Where the cable conduit leaves the deck of a robot's turret, a bought saddle clamp holds it down. The clamp has a foot 70 by 14 mm with two M5 screws 56 apart, and threads at the same spacing lie in a milled seat on the iron deck. Between clamp and deck passes the tail of a 4 mm cover plate, whose underside runs 12 mm above the seat because it has to clear a raised rim nearby. Fill that gap, so that the screws can clamp everything hard without bending the plate. The deck is open to dust and coolant mist. 400 are needed a year.

Clamping across a 12 mm gap needs something solid under the whole foot of the clamp. A plain steel bar does it: 12 mm S235 plate, cut by laser, drilled and painted against the mist.

The thickness is the gap itself, so plate and clamp lie flat and the screws pull straight. I make the block 72 by 16 mm, 1 mm larger all round than the clamp's foot, so the plate's tail is backed right to the clamp's edge. The corners have a 3 mm radius.

Two 5.5 mm holes, 56 apart, let the M5 screws pass through to the deck. No thread is needed here, since the same two screws hold clamp, plate and block together. Two loose spacers would fill the gap as well, but they'd leave the plate unsupported under the conduit.

CAD program (FreeCAD, mm):

```python
"""Saddle block."""

import FreeCAD as App
import Part
from FreeCAD import Vector

CLEARANCE = {3: 3.4, 4: 4.5, 5: 5.5, 6: 6.6, 8: 9, 10: 11, 12: 13.5}

SADDLE_BOLTS = [(-28, 0), (28, 0)]
SADDLE_BLOCK = (72, 16, 12)

length, width, height = SADDLE_BLOCK
block = Part.makeBox(length, width, height, Vector(-length / 2, -width / 2, 0))
block = block.makeFillet(3, [e for e in block.Edges if e.BoundBox.ZLength > height / 2])

for x, y in SADDLE_BOLTS:
    block = block.cut(Part.makeCylinder(CLEARANCE[5] / 2, height + 2, Vector(x, y, -1)))

result = block
Part.show(result)
```
